A robot arm's cables rise through the middle of its swivel joint. We need the fixed tube that keeps them apart from the greased gears around it.

Heights are from the floor of a recess in the base, on the swivel axis:
- The recess is 98 mm in diameter and 5 mm deep, with a 73 mm cable opening below. A reducer is bolted over it at 5 mm.
- The reducer's hollow centre is 84 mm in diameter up to 135 mm. Part of it turns at about 1,000 rpm.
- An 80 x 100 x 10 shaft seal sits in the turret from 167 to 177 mm. It turns round the tube at up to 180°/s, and is slid over the tube's top end at assembly.
- A bought cable bush for a 70 mm bore goes 14 mm into the top before the seal is slid on; its collar is 80 mm across and adds 7 mm. Stay below 200 mm overall.

The only loads are seal drag and the twist of the cables. Grease must stay outside. We make 20 a year.

The seal sets the outside at 80 mm and the bush sets the bore at 70 mm, which leaves a 5 mm wall and a 2 mm gap to the reducer. The lip rubs at only 0.13 m/s (π x 0.08 m x half a turn per second), so plain C45 will do without hardening. I turn it from hollow bar, which saves boring out a solid one.

A foot flange holds it. At 98.08 mm it presses into the 98 mm recess, so no screws are needed. It is 4.9 mm thick, which keeps it 0.1 mm clear of the reducer and lets that seat on the base.

The tube is 187 mm long and ends 10 mm above the seal. Its top edge tapers by 2.25 mm in radius over 6 mm, to 75.5 mm, for the lip to ride up. That is where the lead-in for an 80 mm seal should start: a taper of 1 mm in radius would end at 78 mm, 2.5 mm too wide, and the lip could be cut. The taper begins 4 mm above the seal and leaves an end face 2.75 mm wide for the bush's collar. At 80 mm across, that collar would meet the lip first and could cut it too, so I ask the designer who chose the bush to have it turned down to 75 mm, and its upper edge rounded again, before the bush goes in. A 2 mm chamfer opens the lower mouth to 74 mm, just wider than the base's opening, so the cables meet no step there.

CAD program (CadQuery, mm):

```python
"""Harness tube."""

import cadquery as cq

J1_FACE = 150
TUBE_D, TUBE_BORE, TUBE_FLANGE_D, TUBE_FLANGE, TUBE_TOP = 80, 70, 98, 5, 332
TUBE_RIM = TUBE_FLANGE_D / 2 + 0.04, TUBE_FLANGE - 0.1  # pressed into the base, and clear of the reducer that is bolted over it
HARNESS_TUBE = [(TUBE_BORE / 2, 2), (TUBE_BORE / 2 + 2, 0), (TUBE_RIM[0], 0), TUBE_RIM, (TUBE_D / 2, TUBE_RIM[1]), (TUBE_D / 2, TUBE_TOP - J1_FACE + TUBE_FLANGE - 6),
                (TUBE_D / 2 - 2.25, TUBE_TOP - J1_FACE + TUBE_FLANGE), (TUBE_BORE / 2, TUBE_TOP - J1_FACE + TUBE_FLANGE)]  # the seal's lip rides up the taper

result = cq.Workplane("XZ").polyline(HARNESS_TUBE).close().revolve(360, (0, 0), (0, 1))
```
